A robot's face is a round, glossy black surround for its touch screen, 300 a year. Datum: middle of the face, y up.

- Outside: sits in a round recess of 171.5 mm radius and 3 mm depth.
- Screen: glass of 268 x 146 mm with 1.5 mm corners, centred. Its surface should be flush with the surround.
- Behind the surround, the screen's frame measures 282 x 168 mm and lies 3.1 mm below the surface. That frame is the only thing to fix to.
- Camera behind (0, 112).
- Four microphones behind y -112, 30 mm apart and centred.
- No visible fixings. Visitors touch and wipe it all day; crews replace it when it is scratched.

Only the gloss, the flush fit and easy replacement matter here, as the plate carries no load. Black cast acrylic, 3 mm thick, is glossy all through, so it needs no paint. Cast sheet of this size may be 0.7 mm too thick or too thin, which would spoil the flush fit, so the sheets are measured and only places of 2.9 to 3.1 mm are used. The laser cuts outline and openings in one go and leaves clean edges. It also leaves stress in them, and alcohol would then craze them, so the plates are annealed at 80 °C for two hours and cooled slowly. Crews wipe them with soapy water, not with alcohol.

The disc has a radius of 171 mm, 0.5 mm short of the recess. The window is 0.3 mm larger than the glass on each side. Thin double-sided tape fills the last 0.1 mm and holds the plate to the screen's frame, which shows 6.7 mm of width at the sides and 10.7 mm above and below. The disc lies flush and offers no grip, so crews lift it with a suction cup near its top, where it overhangs the frame by 87 mm and levers itself off the tape.

The narrowest place is between a window corner and the rim, about 18.5 mm, enough to handle the plate safely. The window's corners are rounded to 1.5 mm like the glass. A 6 mm hole serves the camera, and four of 2.5 mm let sound through to the microphones.

The model, in FreeCAD:

```python
"""Face plate."""

import FreeCAD as App
import Part
from FreeCAD import Vector

FACE_R = 171
FACE_T = 3
SCREEN_W, SCREEN_H = 268, 146
CAMERA_Y, MIC_Y, MIC_PITCH = 112, -112, 30
MICS = [(MIC_PITCH * (k - 1.5), MIC_Y) for k in range(4)]


def make_face_plate():
    plate = Part.makeCylinder(FACE_R, FACE_T, Vector(0, 0, -FACE_T))

    w, h = SCREEN_W + 0.6, SCREEN_H + 0.6
    screen = Part.makeBox(w, h, FACE_T + 2, Vector(-w / 2, -h / 2, -FACE_T - 1))
    corners = [
        e for e in screen.Edges
        if e.BoundBox.ZLength > FACE_T + 1
    ]
    screen = screen.makeFillet(1.5, corners)

    camera = Part.makeCylinder(3, FACE_T + 2, Vector(0, CAMERA_Y, -FACE_T - 1))
    mics = [
        Part.makeCylinder(1.25, FACE_T + 2, Vector(x, y, -FACE_T - 1))
        for x, y in MICS
    ]
    return plate.cut([screen, camera] + mics)


result = make_face_plate()
Part.show(result)
```
